- Drives the screw of an electric actuator from a toothed belt.
- Belt: T5, 10 mm wide, 1:1 with a 13-tooth pulley whose flanges already keep the belt in line.
- The belt is slid on from the rear, with the other pulley already in it.
- Datum: a shoulder on the screw's shaft. The belt's middle runs 11.9 mm behind it.
- Shaft: 7.98 mm across, 18.5 mm long from the datum, with a flat 3.5 mm from the axis that starts at 0.5 mm.
- A fixed cover wall stands 20 mm behind the datum.
- Torque: 0.54 N m, reversing; up to 2,250 rpm.
- The pulley must come off for service.
- Yearly need: 5,000.

The ratio fixes 13 teeth, 19.85 mm across the tips. The part is turned from 6061-T6 and its grooves are then hobbed to DIN 7721: 2.96 mm wide at the top and 1.25 mm deep. The groove floors lie on 17.35 mm. The hub is 17 mm across, so the hob runs out over it without marking it.

There are no flanges. The other pulley guides the belt, and a flange here would stop it sliding on from the rear. The toothed part is 10.8 mm long, which leaves 0.4 mm on each side of the belt.

The load is light: 0.54 N m at the 10.35 mm pitch radius is 52 N, or about 9 N on each of six teeth.

Two M3 set screws, 90 degrees apart, sit in the 6.5 mm hub with 4.5 mm of metal for their threads. One bears on the shaft's flat, where the torque asks for 540 / 3.5 = 154 N sideways. The other holds the pulley from the side.

The part in CadQuery (millimetres):

```python
"""Screw pulley."""

from math import cos, radians, sin
import cadquery as cq

EDGE = 0.3  # broken edge
SCREW_SEAT_D = 8
TEETH = 13
PULLEY_D, GROOVE_DEPTH, GROOVE_TOP, GROOVE_FLOOR = 19.85, 1.25, 2.96, 1.8  # DIN 7721 T5, groove form SE
TEETH_FROM = 6.5
TEETH_TO = 17.3
SET_SCREW_AT = 2.6
SCREW_HUB_D = 17


def polar(r, angle):
    return r * cos(radians(angle)), r * sin(radians(angle))


SET_ANGLES = (90, 0)  # the first set screw bears on the flat
TAP_D, TAP_PITCH, TAP_DEPTH = 3, 0.5, 6  # thread


def pulley_grooves():
    r, flare = PULLEY_D / 2, (GROOVE_TOP - GROOVE_FLOOR) / 2 / GROOVE_DEPTH
    corners = [
        (-GROOVE_DEPTH, -GROOVE_FLOOR / 2),
        (0.2, -GROOVE_TOP / 2 - 0.2 * flare),
        (0.2, GROOVE_TOP / 2 + 0.2 * flare),
        (-GROOVE_DEPTH, GROOVE_FLOOR / 2),
    ]
    grooves = cq.Sketch().parray(r, 0, 360, TEETH).polygon([*corners, corners[0]])
    return cq.Workplane("XY", origin=(0, 0, TEETH_FROM)).placeSketch(grooves).extrude(TEETH_TO - TEETH_FROM)


pulley = (
    cq.Workplane("XY")
    .circle(SCREW_HUB_D / 2)
    .extrude(TEETH_FROM)
    .faces(">Z")
    .workplane()
    .circle(PULLEY_D / 2)
    .extrude(TEETH_TO - TEETH_FROM)
    .faces(">Z")
    .edges()
    .chamfer(EDGE)
    .faces(">Z")
    .workplane()
    .hole(SCREW_SEAT_D)
    .faces("<Z")
    .edges()
    .chamfer(EDGE)
    .cut(pulley_grooves())
)

for angle in SET_ANGLES:
    mouth = cq.Plane(
        origin=(*polar(SCREW_HUB_D / 2, angle), SET_SCREW_AT),
        xDir=(*polar(1, angle + 90), 0),
        normal=(*polar(1, angle), 0),
    )
    pulley = pulley.copyWorkplane(cq.Workplane(mouth)).cskHole(
        TAP_D, TAP_D + TAP_PITCH / 2, 90, depth=TAP_DEPTH
    )

result = pulley
```
